Four isolators keep propeller vibration from an aerial camera. Each sits between two fixed plates and holds a sprung plate that carries the camera head.

Heights are from the top of the lower fixed plate:
- Lower fixed plate: 2.5 mm thick, round 8 mm hole on the isolator's axis.
- Sprung plate: 2 mm thick, underside at 19 mm, 16 mm hole on the same axis.
- Upper fixed plate: underside at 25 mm, with a triangular window around the axis, whose rounded corners reach 9 mm from it.

In flight the sprung plate presses down with 12 N per isolator. On the ground the upper plate presses down on it with 13 N, and three times that in a hard landing. The isolator must stay in place without glue or screws and be replaceable by hand. Outdoors, in sun and cold. 240 a year.

The load reverses between flight and ground, and rubber lasts longest when squeezed. So there is rubber on both sides of the sprung plate: a 19 mm high body below it for flight, and a 4 mm head above it for standing.

The body has three rounded ribs, 22 mm across, with waists of about 19.5 mm between them. It is pressed hardest at its top, where the sprung plate bears on a ring from 16 to 19 mm across: 12 N on 82 mm² is 0.15 MPa, still little for silicone. At its foot 12 N on 233 mm² is only 0.05 MPa. The head is 21 mm wide, so it bears all round the triangular window. A 16 mm neck fills the sprung plate's hole.

Below, an 8 mm spigot passes the lower plate and ends in an 11 mm barb that tapers to 6 mm, so it stays. By itself the barb couldn't be pulled through by hand: the taper jams 1.6 mm into the hole, and its end is then 0.9 mm short of the plate's underside, where fingers can't grip it. So a tail 6 mm thick and 15 mm long goes on from there, and 14 mm of it hangs below the plate to pull on. It is cut off once the barb is through.

Silicone keeps its softness in cold and sun. The ribs and grooves are undercuts along the axis, so the mould parts through the axis. Stiffness must be tuned by test.

The part in FreeCAD (millimetres):

```python
"""Damper."""

import math

import FreeCAD as App
import Part
from FreeCAD import Vector

THICK = 2.5
DAMPER_D = 22
DAMPER_H = 25
DAMPER_HEAD_D, DAMPER_HEAD_T, DAMPER_NECK_D, DAMPER_SPIGOT_D, DAMPER_BARB_D, DAMPER_BARB_L = 21, 4, 16, 8, 11, 4
DAMPER_TAIL_L = 15  # pulls the barb through the lower plate, and is then cut off
GEAR_PLATE_T = 2
DAMPER_LOW = DAMPER_H - DAMPER_HEAD_T - GEAR_PLATE_T

rib, waist, neck, head = DAMPER_LOW / 3, DAMPER_D / 2 - 1.5, DAMPER_NECK_D / 2, DAMPER_HEAD_D / 2
spigot, groove = DAMPER_SPIGOT_D / 2, DAMPER_LOW + GEAR_PLATE_T

outline = [(waist, 0), (spigot, 0), (spigot, -THICK), (DAMPER_BARB_D / 2, -THICK), (spigot - 1, -THICK - DAMPER_BARB_L),
           (spigot - 1, -THICK - DAMPER_BARB_L - DAMPER_TAIL_L), (0, -THICK - DAMPER_BARB_L - DAMPER_TAIL_L),
           (0, DAMPER_H), (head - 1, DAMPER_H), (head, DAMPER_H - 1), (head, groove), (neck, groove), (neck, DAMPER_LOW), (waist, DAMPER_LOW)]
edges = Part.makePolygon([Vector(x, 0, z) for x, z in outline]).Edges

# the ribs are arcs, with a fillet in each valley between two of them
fillet = 0.5
bulge = DAMPER_D / 2 - waist
rib_r = ((rib / 2) ** 2 + bulge ** 2) / (2 * bulge)
rib_x = DAMPER_D / 2 - rib_r
reach = math.sqrt((rib_r + fillet) ** 2 - (rib / 2) ** 2)  # from the rib's centre out to the fillet's
touch_x = rib_x + reach * rib_r / (rib_r + fillet)
touch_z = rib / 2 * fillet / (rib_r + fillet)  # above and below the valley

# from the top rib down, back to the start of the outline
for k in (2, 1, 0):
    top = Vector(waist, 0, DAMPER_LOW) if k == 2 else Vector(touch_x, 0, (k + 1) * rib - touch_z)
    bottom = Vector(waist, 0, 0) if k == 0 else Vector(touch_x, 0, k * rib + touch_z)
    edges.append(Part.Arc(top, Vector(DAMPER_D / 2, 0, (k + 0.5) * rib), bottom).toShape())
    if k > 0:
        edges.append(Part.Arc(bottom,
                              Vector(rib_x + reach - fillet, 0, k * rib),
                              Vector(touch_x, 0, k * rib - touch_z)).toShape())

section = Part.Face(Part.Wire(edges))
damper = section.revolve(Vector(0, 0, 0), Vector(0, 0, 1), 360)

result = damper
Part.show(result)
```
